Two of these tie a solar water heater's frame to the roof, one along each batten. 4,000 are needed a year.

- It rests on the crests of metal cladding. Apart from its feet and the roof screws, everything stays 5 mm clear of them.
- Four channels cross it at ±200 and ±600 mm from its middle. Each lies flat on it and reaches up to 21 mm either side of its screw.
- Each channel's 5/16 UNC screw comes from above. Its head seats 11 mm above the plate's top face, and it is 31.75 mm long. Nobody can reach underneath.
- The screw enters a bought rivet nut: head 18 mm across and 1.5 thick, half-hexagon body 12.7 across flats, 20 long overall, for sheet up to 3.5 mm. Set, it bulges to 17 mm.
- Wind pulls up to 3500 N at an outer screw without lasting set.
- Roof screws are No. 14 or M8, with 5 mm of shift along the batten.
- Coastal air, 15 years.

The screw reaches 20.75 mm below the plate's top face, so the plate has to stand up from the roof. A top hat 27 mm high leaves 6.25 mm under the tip, and its brims rest on the crests.

The 58 mm crown carries the pull. As a clamped disc of 52 mm, loaded over the 17 mm bulge, 3 mm sheet sees about 270 MPa; 2 mm would see 600. S355 yields at 355, so 3 mm it is.

Each rivet nut sits in a seat embossed 1.5 mm deep, which brings its head flush under the channel. The hexagon hole stops it turning. It is 12.9 across flats, which leaves room for 70 µm of zinc on each face.

Slots of 25 × 10 mm lie 65 mm either side of each nut, close enough to keep the span short and far enough for a driver to pass the channel.

The blank is punched and embossed flat, folded with 3 mm inside bends, then hot-dip galvanised so that the cut edges are covered.

The model, in FreeCAD:

```python
"""Base plate."""

import math

import FreeCAD as App
import Part
from FreeCAD import Vector

IN = 25.4
CHANNEL_PITCH = 400
CHANNEL_X = [(i - 1.5) * CHANNEL_PITCH for i in range(4)]
SLOT_L, SLOT_W = 25, 10  # for M8 or No. 14 roof screws
PLATE_L, PLATE_W, PLATE_H = 1400, 104, 27
PLATE_T, PLATE_R = 3, 3  # thick enough for the crown to bear the wind's pull on the outer rivet nuts
CROWN_W = 58
SEAT_D, SEAT_H = 24, 1.5  # embossed seat that sinks a rivet nut's head flush
ROOF_SLOT_PAIR = 130
ROOF_SLOT_X = [x + side * ROOF_SLOT_PAIR / 2 for x in CHANNEL_X for side in (-1, 1)]
RIVET_AF = IN / 2
RIVET_HOLE_AF = RIVET_AF + 0.2  # leaves room for the zinc


def along_x(shape, places):
    return [shape.translated(Vector(x, 0, 0)) for x in places]


def line(y1, z1, y2, z2):
    x = -PLATE_L / 2
    return Part.LineSegment(Vector(x, y1, z1), Vector(x, y2, z2)).toShape()


def bend(y, z, r):
    """Quarter circle about (y, z), on the +y +z side, or on the -y -z side if r < 0."""
    x = -PLATE_L / 2
    d = r * math.sqrt(0.5)
    return Part.Arc(Vector(x, y, z + r), Vector(x, y + d, z + d), Vector(x, y + r, z)).toShape()


brim, crown, t = PLATE_W / 2, CROWN_W / 2, PLATE_T
top_y, top_z = crown - t - PLATE_R, PLATE_H - t - PLATE_R
foot_y, foot_z = crown + PLATE_R, t + PLATE_R
profile = Part.Wire([
    line(0, PLATE_H - t, top_y, PLATE_H - t),
    bend(top_y, top_z, PLATE_R),
    line(crown - t, top_z, crown - t, foot_z),
    bend(foot_y, foot_z, -(PLATE_R + t)),
    line(foot_y, 0, brim, 0),
    line(brim, 0, brim, t),
    line(brim, t, foot_y, t),
    bend(foot_y, foot_z, -PLATE_R),
    line(crown, foot_z, crown, top_z),
    bend(top_y, top_z, PLATE_R + t),
    line(top_y, PLATE_H, 0, PLATE_H),
    line(0, PLATE_H, 0, PLATE_H - t),
])
half = Part.Face(profile).extrude(Vector(PLATE_L, 0, 0))
plate = half.fuse(half.mirror(Vector(0, 0, 0), Vector(0, 1, 0))).removeSplitter()

c, r, z = (SLOT_L - SLOT_W) / 2, SLOT_W / 2, PLATE_H - t
slot = Part.Wire([
    Part.LineSegment(Vector(-c, -r, z), Vector(c, -r, z)).toShape(),
    Part.Arc(Vector(c, -r, z), Vector(c + r, 0, z), Vector(c, r, z)).toShape(),
    Part.LineSegment(Vector(c, r, z), Vector(-c, r, z)).toShape(),
    Part.Arc(Vector(-c, r, z), Vector(-c - r, 0, z), Vector(-c, -r, z)).toShape(),
])
roof_slot = Part.Face(slot).extrude(Vector(0, 0, t))
plate = plate.cut(along_x(roof_slot, ROOF_SLOT_X))

# seats of the rivet nuts
seat = Part.makeCone(SEAT_D / 2, SEAT_D / 2 + SEAT_H, SEAT_H, Vector(0, 0, PLATE_H - SEAT_H))
plate = plate.fuse(along_x(seat.translated(Vector(0, 0, -t)), CHANNEL_X))
plate = plate.cut(along_x(seat, CHANNEL_X))

rivet_r = RIVET_HOLE_AF / 2 / math.cos(math.pi / 6)
corners = [
    Vector(rivet_r * math.cos(i * math.pi / 3), rivet_r * math.sin(i * math.pi / 3), 0)
    for i in range(6)
]
hexagon = Part.makePolygon(corners + corners[:1])
rivet_hole = Part.Face(hexagon).extrude(Vector(0, 0, PLATE_H))
result = plate.cut(along_x(rivet_hole, CHANNEL_X)).removeSplitter()
Part.show(result)
```
